A table-top robot arm has a foot too small for the threads in its work table. This part joins the two.

Datum: centre of the face on which the foot stands.

- Table: four M10 threads at (±142, ±142) mm. Up to 360 × 360 mm of table may be covered.
- Foot: 210 × 224 mm, held by four M12 screws at (±90, ±90). They reach 12.5 mm below the datum face.
- The foot is located by two 8 mm dowels at (58, −101) and (−58, 101). They are 18 mm long, half of that in the foot, and stay behind when the arm is lifted off.
- Loads: 600 N m tipping; 2.75 kN m about the vertical in a rare overrun.
- The top is wiped down daily, so no screw head may stand above it. Coolant mist is present.
- 300 a year.

The part is a flat adapter with two screw patterns, so it is laser-cut from S235 plate, then drilled, tapped and zinc plated against coolant. Steel lets the M12 threads work at 12.5 mm of engagement, about one diameter.

The thickness is 15 mm. A 10 mm deep counterbore sinks the M10 heads flush and leaves 5 mm under them, and the M12 screws end inside the plate. In tipping, the two far M12 screws share 600 / 0.2 = 3 kN, which is light for them.

A 320 mm square leaves 18 mm from each M10 centre to the edge and stays inside the permitted area. The dowel holes are reamed to 7.98 mm, 9 mm deep and blind, so that the dowels are gripped here and cannot drop through. Outline and counterbores have 0.5 mm broken edges for the hands that wipe them.

CAD program (CadQuery, mm):

```python
"""Mounting plate."""

import math
import cadquery as cq

DRILL_POINT = 140
TIGHT = 0.02
CLEAR = {3: 3.4, 4: 4.5, 5: 5.5, 6: 6.6, 8: 9, 10: 11, 12: 13.5}

PLATE, PLATE_T, PLATE_SCREW_PITCH = 320, 15, 284
PLATE_CORNER, PLATE_BREAK = 3, 0.5  # its outline and counterbores have broken edges
FOOT_PITCH = 180
FOOT_DOWELS = [(58, -101), (-58, 101)]
FOOT_BOLT_D = 12
SPOT_D, SPOT_DEPTH = 18, 10
DOWEL_D, DOWEL_DEPTH = 8 - TIGHT, 9

# Diameter and full depth of the drill that goes before the reamer
PILOT_D, PILOT_DEPTH = round(DOWEL_D - 0.2, 1), DOWEL_DEPTH + 0.8
PILOT_TIP = PILOT_D / 2 / math.tan(math.radians(DRILL_POINT / 2))

plate = (
    cq.Workplane("XY", origin=(0, 0, -PLATE_T))
    .rect(PLATE, PLATE)
    .extrude(PLATE_T)
    .edges("|Z")
    .fillet(PLATE_CORNER)
    .faces(">Z")
    .workplane(origin=(0, 0, 0))
    .rarray(PLATE_SCREW_PITCH, PLATE_SCREW_PITCH, 2, 2)
    .hole(SPOT_D, SPOT_DEPTH)
)
plate = plate.faces("<Z or >Z").edges().chamfer(PLATE_BREAK)

plate = (
    plate.faces(">Z")
    .workplane(origin=(0, 0, 0))
    .rarray(FOOT_PITCH, FOOT_PITCH, 2, 2)
    .hole(FOOT_BOLT_D)
    .faces(">Z")
    .workplane(origin=(0, 0, 0))
    .rarray(PLATE_SCREW_PITCH, PLATE_SCREW_PITCH, 2, 2)
    .hole(CLEAR[10])
)

dowel_hole = (
    cq.Workplane("XZ")
    .polyline(
        [
            (0, 0),
            (DOWEL_D / 2, 0),
            (DOWEL_D / 2, -DOWEL_DEPTH),
            (PILOT_D / 2, -DOWEL_DEPTH),
            (PILOT_D / 2, -PILOT_DEPTH),
            (0, -PILOT_DEPTH - PILOT_TIP),
        ]
    )
    .close()
    .revolve(360, (0, 0, 0), (0, 1, 0))
)
for x, y in FOOT_DOWELS:
    plate = plate.cut(dowel_hole.translate((x, y, 0)))

result = plate
```
